Grippers are changed often at the foot of a gantry's column; this plate is the face they bolt to. Positions in mm from the middle of the column's front face: x right, y back.

- Above: an end cap 82 x 62, with M5 threads at (±18, 8) and (±18, 54), and a 22 mm bore at (5, 27.5); a turning screw ends 2.5 inside that bore
- Below: the tool, with M6 screws at (±30, 21) and (±30, 41), and 9 mm centring sleeves, 2 deep, at (-30, 21) and (30, 41)
- The tool's flange may be wider than the plate and must seat flat
- In front: a sensor plate, held by M5 at x ±26.5, 7 above the tool face
- Payload 12 kg, centre 100 below; 31 Nm in an emergency stop
- 400 a year

A wide tool seats flat only if nothing stands below this face. So the four M5 that hold the plate come from below, with their heads sunk 2.5 mm deep.

At 12 mm thick, the plate has room for those heads, for M6 threads right through, and for the sensor plate's M5 from the front. Where a centring recess, 2.1 mm deep, takes the start of a thread, 9.9 mm remain. The 31 Nm pull each M5 by about 31 / 0.036 / 2 = 430 N, which is little.

A spigot enters the cap's 22 mm bore with 0.04 mm of play and centres the plate. It is 1.5 mm long and so stays 1 mm off the turning screw. It does not set the angle; that is squared up before the M5 are tightened.

The outline is 80 x 61 mm, just inside the cap's. The plate is milled from 6061-T6, for a flat face and accurate recesses.

The part in CadQuery (millimetres):

```python
"""Tool plate."""

import math
import cadquery as cq

PITCH = {2: 0.4, 2.5: 0.45, 3: 0.5, 4: 0.7, 5: 0.8, 6: 1, 8: 1.25}
CORE = {2: 1.6, 2.5: 2.05, 3: 2.5, 4: 3.3, 5: 4.2, 6: 5, 8: 6.8}
CLEAR = {2: 2.4, 2.5: 2.9, 3: 3.4, 4: 4.5, 5: 5.5, 6: 6.6, 8: 9}
SINK = {2.5: 5, 3: 6, 4: 8, 5: 9.5, 6: 11, 8: 15}
LEAD_IN = 0.5
PILOT_PLAY = 0.04
COLUMN_LOW = -78
COLUMN_SLOT_X = 20
SCREW_X = 5
SCREW_Y = 27.5
Z_CAP_W = 82
Z_CAP_D = 62
LOW_CAP_T = 17
TOOL_T = 12
LOW_BEARING = (8, 22, 7)
TOOL_SCREWS = [(i * 18, 31 + k * 23) for i in (-1, 1) for k in (-1, 1)]
TOOL_HOLES = [(i * 30, 31 + k * 10) for i in (-1, 1) for k in (-1, 1)]  # M6, two with 9 H7 centring recesses
HUB_PLATE_SCREWS = [(i * COLUMN_SLOT_X, 21) for i in (-1, 1)] + [(i * 26.5, -100) for i in (-1, 1)]


def tapped(size, depth, origin):
    """The room of a tapped hole that enters at origin and runs along +y."""
    core = CORE[size] / 2
    end = depth + 3 * PITCH[size]
    return (
        cq.Workplane("XY", origin=origin)
        .polyline([
            (0, 0),
            (size / 2, 0),
            (size / 2, depth),
            (core, depth),
            (core, end),
            (0, end + core / math.tan(math.radians(59))),
        ])
        .close()
        .revolve(360, (0, 0), (0, 1))
    )


def holes(d, depth, points):
    """Round holes from the underside of the plate."""
    return cq.Workplane("XY").pushPoints(points).circle(d / 2).extrude(depth)


def make_tool_plate():
    inset = 1
    plate = (
        cq.Workplane("XY")
        .center(0, (Z_CAP_D - inset) / 2)
        .rect(Z_CAP_W - 2 * inset, Z_CAP_D - inset)
        .extrude(TOOL_T)
        .edges("|Z")
        .fillet(2)
    )
    spigot = (
        cq.Workplane("XY", origin=(SCREW_X, SCREW_Y, TOOL_T))
        .circle((LOW_BEARING[1] - PILOT_PLAY) / 2)
        .extrude(1.5)
        .faces(">Z")
        .edges()
        .chamfer(LEAD_IN)
    )
    plate = (
        plate.union(spigot)
        .cut(holes(SINK[5], TOOL_T - 4.5, TOOL_SCREWS))
        .cut(holes(CLEAR[5], TOOL_T, TOOL_SCREWS))
        .cut(holes(6, TOOL_T, TOOL_HOLES))
        .cut(holes(9, 2.1, TOOL_HOLES[::3]))
    )
    for x, z in HUB_PLATE_SCREWS[2:]:
        plate = plate.cut(tapped(5, 9, (x, 0, z - COLUMN_LOW + LOW_CAP_T + TOOL_T)))
    return plate


result = make_tool_plate()
```
